- Carries the electronics of a spraying multirotor, and closes the opening over its power board against damp.
- Datum: centre of a round opening, 108 mm across, in a level plate; y runs fore and aft.
- Four M3 threads in the plate at x ±46, y ±46, each under a 2 mm post. Foam 3 mm thick lies on the plate round the opening and must be squeezed to 2.
- On top, on adhesive pads: a flight controller 44 x 68 at the centre, and two units 44 x 26 at y +54 and -54. Plugs stand 4 mm out of the controller's long sides, and one on each side, 24 from the middle, stands 6 out. About 150 g in all, at up to 2 g.
- Six signal leads go down through the opening, three on each side, in bought grommets for a 12 mm hole and 1.5 mm panel, flange 16.
- Must come off with hand tools to reach the board.
- 1,200 a year.

The part is a shelf and a lid at once, so a flat plate does both. I cut it by laser from 1.52 mm 5052 sheet, which suits the grommets, and anodise it against farm chemicals.

It measures 124 x 140 with R12 corners. The length takes the three units, which reach y ±67. The width covers the 108 mm opening with 8 mm of foam on each side at the narrowest place.

Four 3.4 mm holes at ±46 take the M3 screws. They lie 65 mm from the centre, outside the opening, so the screws press the plate straight onto posts and foam.

The two 12 mm grommet holes stand at x ±44. There a 16 mm flange reaches 52 mm from the centre, still inside the opening's 54. Toward the controller, 10 mm stay free between flange and plugs for the leads to bend.

CAD program (CadQuery, mm):

```python
"""Avionics tray. It is also the hatch over the power board: with four screws out it lifts off the gasket on its leads' slack, and bares all eight plugs and both fuses."""

import cadquery as cq

M3_CLEAR = 3.4
SHEET = 1.52
TRAY_SIZE = (124, 140)
TRAY_POSTS = (46, 46)
TRAY_WAY_X, TRAY_GROMMET = 44, (12, 9, 16, 1.6)  # for three arms' signal leads each: hole, bore, flange, its thickness


def corners(x, y):
    return [(-x, -y), (x, -y), (x, y), (-x, y)]


def tray_posts():
    return corners(*TRAY_POSTS)


tray = (
    cq.Workplane("XY")
    .box(*TRAY_SIZE, SHEET, centered=(True, True, False))
    .edges("|Z")
    .fillet(12)
    .cut(cq.Workplane("XY").pushPoints(tray_posts()).circle(M3_CLEAR / 2).extrude(SHEET))
    .cut(
        cq.Workplane("XY")
        .pushPoints([(-TRAY_WAY_X, 0), (TRAY_WAY_X, 0)])
        .circle(TRAY_GROMMET[0] / 2)
        .extrude(SHEET)
    )
)

result = tray
```
